- Purpose: hold a 38 mm cable sleeve where it passes from a robot's turntable to its swinging lower arm.
- Datum: midway between two M8 threads, 72 mm apart and 14 deep, in a flat machined face on the arm. y runs from there along the sleeve, x along the threads.
- The sleeve's centre passes x = 0, y = 106, and lies 49 mm out from the face.
- Its clamp has a 72 x 14 mm foot with two M4 screws 58 apart. The sleeve's centre is 23 above that foot.
- A pin's keeper plate is screwed to the same face round (-92, 122). With its screw heads it stands 12 mm high and must stay clear.
- Load: 200 N, as a pull on the sleeve away from the face.
- The arm swings through 135 degrees, in dust.
- 200 a year.

The clamp's seat has to be 49 - 23 = 26 mm above the arm's face. A sheet of 4 mm, stepped outward by 22, gives just that. It also passes over the keeper's edge with 10 mm to spare.

The bracket is S235, laser-cut, bent twice to an inner radius of 4, tapped and painted. The tab on the arm is 124 mm wide, with two 9 mm holes for the M8 screws. Bending at the screw line is 200 x 106 = 21,200 N mm. Over the net width of 106 mm that makes 21,200 / (106 x 4² / 6) = 75 MPa, low enough for a load that returns with each swing.

The clamp's M4 threads are cut into the outer plate, since nuts behind it would be out of reach. That plate is 168 mm wide and ends at y = 144. It also has an 11 mm hole near one edge. Corners are rounded.

CAD program (CadQuery, mm):

```python
"""Foot bracket."""

import cadquery as cq

BRACKET_SPOTS = [(-36, 0), (36, 0)]
CLAMP_SPOTS = [(-29, 0), (29, 0)]
BRACKET_THICK, BRACKET_BEND, BRACKET_STEP = 4, 4, 22
BRACKET_TAB, BRACKET_PLATE = (124, -22, 44), (168, 144)         # width, from y, to y; width, to y
FOOT_CLAMP, BRACKET_HOLE = (0, 106), (-67, 115, 11)


def foot_bracket_outline(height):
    """Seen from above."""
    (tab, top, fold), (plate, end) = BRACKET_TAB, BRACKET_PLATE
    half = [(tab / 2, top, 16), (tab / 2, fold + 12, 3), (plate / 2, fold + 12, 10), (plate / 2, end, 4)]
    points = [(x, y) for x, y, _ in half] + [(-x, y) for x, y, _ in half[::-1]]
    outline = cq.Workplane("XY").polyline(points).close().extrude(height)
    for x, y, radius in half:
        for side in (x, -x):
            outline = outline.edges(cq.selectors.NearestToPointSelector((side, y, height / 2))).fillet(radius)
    return outline


t, r, (_, top, fold), (plate, end) = BRACKET_THICK, BRACKET_BEND, BRACKET_TAB, BRACKET_PLATE

bracket = (
    cq.Workplane("YZ", origin=(-plate / 2, 0, 0))
    .polyline([
        (top, 0), (fold + t, 0), (fold + t, BRACKET_STEP), (end, BRACKET_STEP),
        (end, BRACKET_STEP + t), (fold, BRACKET_STEP + t), (fold, t), (top, t),
    ])
    .close()
    .extrude(plate)
)
for corner, radius in (((fold + t, 0), r + t), ((fold, t), r), ((fold + t, BRACKET_STEP), r), ((fold, BRACKET_STEP + t), r + t)):
    bracket = bracket.edges(cq.selectors.NearestToPointSelector((0, *corner))).fillet(radius)

bracket = (
    bracket.intersect(foot_bracket_outline(BRACKET_STEP + t))
    .copyWorkplane(cq.Workplane("XY", origin=(0, 0, BRACKET_STEP + t)))
    .pushPoints(BRACKET_SPOTS)
    .hole(9)
    .pushPoints([(FOOT_CLAMP[0] + x, FOOT_CLAMP[1]) for x, _ in CLAMP_SPOTS])
    .hole(4)
    .pushPoints([BRACKET_HOLE[:2]])
    .hole(BRACKET_HOLE[2])
)

result = bracket
```
